Design the grip bar by which a workshop printer's top hood and rear hatch are opened. The same bar serves both, so 300 are needed a year.

- Two round posts, 14 mm in diameter and 190 mm apart, hold the bar 25 mm off the panel. An M5 screw with a 9.5 mm button head passes through the bar into each post.
- Hatch: two magnets of 20 N hold it shut level with the bar, and its hinges resist with 12 N m, 303 mm below the bar. The pull is 40 + 12 / 0.303 = 80 N, taken at the middle of the bar.
- Hood: it is lifted with about 40 N.
- The hatch's upper edge is 15 mm above the line of the screws, and the bar must stay below it.
- People walk past both handles, so nothing may catch on clothing.

A flat bar is enough here: 210 x 20 x 5 mm, laser-cut from S235 plate and powder coated. It needs no bending, as the posts already give the room for fingers.

The hatch's 80 N sets the thickness. Taken as a beam on two supports, the bar sees 80 x 190 / 4 = 3800 N mm. With 20 x 5² / 6 = 83 mm³, less 2 mm³ for the rounded edges, that is 47 MPa, against a yield of 235 MPa. A 2 mm bar would reach 285 MPa even with square edges, past yield.

The width of 20 mm covers the 14 mm posts with 3 mm on each side, and keeps the bar 5 mm below the hatch's edge. Both ends are half-rounds centred on the screw holes, so the outline has no corner to catch a sleeve. Left square, as the laser leaves them, the bar's edges would bite into fingers that pull with 80 N and could snag cloth. They are rounded to 1 mm all round, on both faces, before the bar is coated. The faces stay flat for 2 mm beyond the posts. The holes are 5.5 mm, for M5. Between the posts, 176 mm stay free for the hand.

The model, in CadQuery:

```python
"""Hood handle."""

import cadquery as cq

CLEAR = {3: 3.4, 4: 4.5, 5: 5.5, 6: 6.6}  # clearance holes, ISO 273 medium
HANDLE = (210, 20, 5)
HANDLE_SCREWS = 190
HANDLE_EDGE = 1  # radius along the outline, on both faces, for fingers and cloth

length, w, t = HANDLE
result = (
    cq.Workplane("XY")
    .slot2D(length, w)
    .extrude(t)
    .faces("|Z")
    .edges()
    .fillet(HANDLE_EDGE)
    .faces(">Z")
    .workplane()
    .pushPoints([(-HANDLE_SCREWS / 2, 0), (HANDLE_SCREWS / 2, 0)])
    .hole(CLEAR[5])
)
```
